A small model tractor is held above its display base by this post, with one screw running up through it. Measure from the centre of the post's foot, in mm.

- Foot: stands in a round socket, 4.7 across and 2.2 deep. A key 1.2 wide and 1.3 high crosses the socket's floor. Square to the key, the floor has a groove 1.2 wide and 0.6 deep.
- Top: meets the flat underside of the gearbox at z 12.35, on a boss 4.8 across. A key of the same section hangs from it, parallel to the lower one and 4.6 long.
- Screw: 2.2 thick, on the axis.
- The post is the stop for the screw and sets the tractor's height. It may also see 30 N from a thumb and 144 N·mm of twist.
- It is in view, so it should be slim and black. 30,000 a year.

Height is what this piece controls, so it must bear on its end faces and never on the keys. It is 12.35 mm long, and the slots in both ends are 1.4 mm deep over keys 1.3 mm high.

It is moulded upright in black ABS on a core pin. The outside tapers from 4.6 mm at the foot to 4.3 mm at the top, and the bore from 2.8 to 2.5 mm. Both release from the mould, and the wall stays 0.9 mm.

The slots are 1.3 mm wide and open outward by 1.5 degrees, which leaves the keys 0.05 mm a side at their tips. That play lets the tractor turn about 3 degrees either way before the keys stop it. The slotted top keeps about 7 mm² of section, and the foot bears on only 5.7 mm² beside the key and the groove, so 30 N gives some 5 MPa at most. The screw pulls far harder. With its pull taken as torque / (0.2 × 2.2 mm), each 0.1 N·m beyond what turns it in its thread adds some 230 N, or 40 MPa at the foot, which is about where ABS yields. The driver must therefore stop within 0.05 N·m above that running torque, which means some 114 N, and 25 MPa with the thumb's 30 N on top.

The gate is on the foot's end face, over the groove in the socket, where its stub can't tilt the post.

The part in CadQuery (millimetres):

```python
"""Post."""

import math

import cadquery as cq

DRAFT = 1.5
SNUG = 0.05
PLAY = 0.1
CLEAR_D = 2.5
MOUNT_Z = 14.3
BASE_H = 12
POST_D = 4.6
SOCKET_H = 4
SOCKET_DEPTH = 2.2
POST_TAPER = 0.15
KEY_W, KEY_H = 1.2, 1.3  # keys on socket and chassis stand in the post's slotted ends
TYRE_SQUEEZE = 0.15  # the screw draws the tyres this far onto the deck before the post stops it
POST_Z = BASE_H + SOCKET_H - SOCKET_DEPTH
POST_H = BASE_H - TYRE_SQUEEZE + MOUNT_Z - POST_Z


def keyway():
    """The slot in the post's foot."""
    top = KEY_H + PLAY
    depth = 2 * KEY_H
    half_top = KEY_W / 2 + SNUG
    half_bottom = half_top + depth * math.tan(math.radians(DRAFT))
    return (
        cq.Workplane("YZ")
        .polyline(
            [
                (-half_bottom, top - depth),
                (half_bottom, top - depth),
                (half_top, top),
                (-half_top, top),
            ]
        )
        .close()
        .extrude(POST_D, both=True)
    )


post = (
    cq.Workplane("XZ")
    .polyline(
        [
            (CLEAR_D / 2 + POST_TAPER, 0),
            (POST_D / 2, 0),
            (POST_D / 2 - POST_TAPER, POST_H),
            (CLEAR_D / 2, POST_H),
        ]
    )
    .close()
    .revolve(360, (0, 0), (0, 1))
    .cut(keyway())
    .cut(keyway().mirror("XY", (0, 0, POST_H / 2)))
)

result = post
```
